The cables of a robot arm rise through the middle of its turning waist. This part shields them from the gears and keeps the gear grease in. Heights count from the seat of the waist reducer on the base.
- The base has a recess of 108 mm, its floor at -8, with four M5 threads on a 95 mm circle and an 80 mm hole below. Nothing may stand above 0 there, as the reducer covers it, except within the reducer's own bore, which is 84 mm from 0 to 66 and stands still.
- A gear sleeve of 83 mm bore spins round the part from 69 to 165, at up to 1,000 rpm.
- A lip seal 80 x 100 x 10 in the turret runs on it from 172 to 182. It is pushed on from above, blind, after the turret is fitted.
- Free room above, to 205.
- Cables need at least 65 mm of clear bore and no sharp edges.
- Grease, 0 to 45 °C; 300 a year.

The seal fixes the outside at 80 mm, and that leaves 1.5 mm all round to the spinning sleeve. With a 70 mm bore the wall is 5 mm, and the cables get more than the 65 they need.

I turn it from C45 in one piece with its flange, so grease could creep only under the flange, which is bedded in liquid gasket. The flange is 107.8 mm across and 4.5 thick, and lies on the recess's floor. Button heads on it end 0.75 mm below the reducer's seat. Four 5.5 mm holes are drilled after turning.

The top runs on to 192, 10 mm past the seal. Its last 8.5 mm taper at 15° down to about 75 mm, so the lip slides on without folding, and the running surface below stays full size. Where the seal runs, the pipe is plunge-ground after turning, to Ra 0.2 to 0.8 µm, as the spiral marks of turning would wear the lip and could carry grease past it. Both ends of the bore have a 0.6 mm chamfer for the cables. The part is blackened against rust.

The part in FreeCAD (millimetres):

```python
"""Cable pipe."""

import math
import FreeCAD as App
import Part
from FreeCAD import Vector

LEAD = 0.6  # lead-in chamfers
SEAL_LEAD = 15  # degrees, where a lip seal is pushed on
CLEAR = {4: 4.5, 5: 5.5, 6: 6.6, 8: 9, 10: 11, 12: 13.5, 16: 17.5}
UP = Vector(0, 0, 1)


def polar(length, angle):
    return length * math.cos(math.radians(angle)), length * math.sin(math.radians(angle))


def ring(radius, count, start=0):
    """Places on a circle, evenly spaced."""
    return [Vector(*polar(radius, start + 360 * k / count), 0) for k in range(count)]


def spin(corners):
    """Revolves (radius, z) corners about the z axis."""
    points = [Vector(r, 0, z) for r, z in corners]
    face = Part.Face(Part.makePolygon(points + points[:1]))
    return face.revolve(Vector(0, 0, 0), UP, 360)


START, FLANGE_TOP, END = -8, -3.5, 192
FLANGE_R, PIPE_R, BORE_R = 107.8 / 2, 80 / 2, 70 / 2
CONE = 8.5  # length of the seal's lead at the far end
PIPE_SCREWS = ring(47.5, 4, 45)

pipe = spin([
    # outside
    (FLANGE_R - LEAD, START),
    (FLANGE_R, START + LEAD),
    (FLANGE_R, FLANGE_TOP - LEAD),
    (FLANGE_R - LEAD, FLANGE_TOP),
    (PIPE_R, FLANGE_TOP),
    (PIPE_R, END - CONE),
    (PIPE_R - CONE * math.tan(math.radians(SEAL_LEAD)), END),
    # bore
    (BORE_R + LEAD, END),
    (BORE_R, END - LEAD),
    (BORE_R, START + LEAD),
    (BORE_R + LEAD, START),
])

# screw holes through the flange
holes = [Part.makeCylinder(CLEAR[5] / 2, 5 + 0.3, at + UP * (START - 0.3), UP) for at in PIPE_SCREWS]

result = pipe.cut(holes)
Part.show(result)
```
